This gear passes the swivel motor's torque to the hollow input of a robot's main reducer. Take the reducer's input face as zero, with heights upward on the swivel axis.

- **Reducer input:** flange 132 across, with a spigot 100 across and 8 high. It can be tapped.
- **Motor pinion:** 20 teeth, module 2, 20°, its axis 138 away, its teeth from −2 to 22.
- **Upper support:** a ball bearing 100 × 125 × 13, from 30 to 43. Its outer ring slides in the turret as that is lowered.
- **Centre:** a fixed tube 80 across passes right through.

The motor gives 28 N m rated and 71 peak, and turns at up to 3,740 rpm. The gear runs in grease. The turret comes down over it blind, so nothing may need fitting from above afterwards. We build 1,000 robots a year, with one such gear in each.

The centre distance fixes 118 teeth: 2 × (20 + 118) / 2 = 138 mm. The face is 22 wide, so the wider pinion covers it fully. At peak the teeth carry 71 / 0.020 = 3,550 N, or about 180 MPa at the root, which suits hardened 42CrMo4.

The blank is turned, hobbed, drilled and hardened. A 100 mm recess, 9 deep, drops over the reducer's spigot. On the other side a 100 mm journal takes the bearing against a 105 mm shoulder. Recess and journal are ground in one holding, because together they put the gear on the reducer's axis.

The bearing is tight on the journal only, so the turret can slide down over it. Six M6 screws on a 118 circle hold the gear. Their heads lie 1 mm below the face. The 84 mm bore leaves 2 mm round the fixed tube.

CAD program (CadQuery, mm):

```python
"""Centre gear. It runs between two bearings, one in the reducer and one in the turret."""

import math
import cadquery as cq

GRIP = 0.01
CLEARANCE = {3: 3.4, 4: 4.5, 5: 5.5, 6: 6.6, 8: 9, 10: 11, 12: 13.5, 16: 17.5, 20: 22}
COUNTERBORE = {6: 11, 8: 15, 10: 18, 12: 21, 16: 26}
J1_GEAR_Z = 242
GEAR_BEARING_Z = 272
MODULE, BACKLASH = 2, 0.12
J1_TEETH = (20, 118)
CENTRE_GEAR, CENTRE_RECESS, CENTRE_SHOULDER_D = (84, 22), (100, 9), 105  # bore and width; diameter and depth
BEARINGS = {"6902": (15, 28, 7), "6202": (15, 35, 11), "6204": (20, 47, 14), "6006": (30, 55, 13), "6306": (30, 72, 19), "6009": (45, 75, 16),
            "6820": (100, 125, 13)}


def polar(r, angle):
    return r * math.cos(math.radians(angle)), r * math.sin(math.radians(angle))


def spaced(count):
    return [k * 360 / count for k in range(count)]


SCREW_D, SCREW_SINK, SCREW_CIRCLE_R, SCREW_COUNT = 6, 7, 59, 6


def half_tooth(teeth, r):
    """Half the angle that an involute tooth of 20 degrees spans at radius r."""
    pitch_r, pressure = MODULE * teeth / 2, math.radians(20)
    there = math.acos(min(pitch_r * math.cos(pressure) / r, 1))
    return math.degrees((math.pi * MODULE / 2 - BACKLASH) / (2 * pitch_r) + math.tan(pressure) - pressure - math.tan(there) + there)


def toothed(teeth):
    radii = [MODULE * (teeth / 2 + k) for k in (-1.25, 0.25, 1)]
    flank = [(r, half_tooth(teeth, r)) for r in radii]
    sketch = cq.Workplane("XY")
    for a in spaced(teeth):
        rising, falling = ([polar(r, a + s * half) for r, half in flank] for s in (-1, 1))
        sketch = sketch.lineTo(*rising[0]) if a else sketch.moveTo(*rising[0])
        sketch = (
            sketch.threePointArc(rising[1], rising[2])
            .lineTo(*falling[2])
            .threePointArc(falling[1], falling[0])
        )
    return sketch.close()


CENTRE_JOURNAL = (BEARINGS["6820"][0] + 2 * GRIP, GEAR_BEARING_Z - J1_GEAR_Z, GEAR_BEARING_Z - J1_GEAR_Z + BEARINGS["6820"][2] + 1)  # diameter, from, to

(bore, wide), (seat, shoulder, top) = CENTRE_GEAR, CENTRE_JOURNAL

gear = (
    toothed(J1_TEETH[1]).extrude(wide)
    .faces(">Z").workplane().circle(CENTRE_SHOULDER_D / 2).extrude(shoulder - wide)
    .faces(">Z").workplane().circle(seat / 2).extrude(top - shoulder)
    .faces(">Z").edges().chamfer(1)
    .faces(">Z").workplane().hole(bore)
)
gear = gear.cut(cq.Workplane("XY").circle(CENTRE_RECESS[0] / 2).extrude(CENTRE_RECESS[1]))
gear = (
    gear.copyWorkplane(cq.Workplane("XY", origin=(0, 0, wide)))
    .polarArray(SCREW_CIRCLE_R, 0, 360, SCREW_COUNT)
    .cboreHole(CLEARANCE[SCREW_D], COUNTERBORE[SCREW_D], SCREW_SINK)
)

result = gear
```
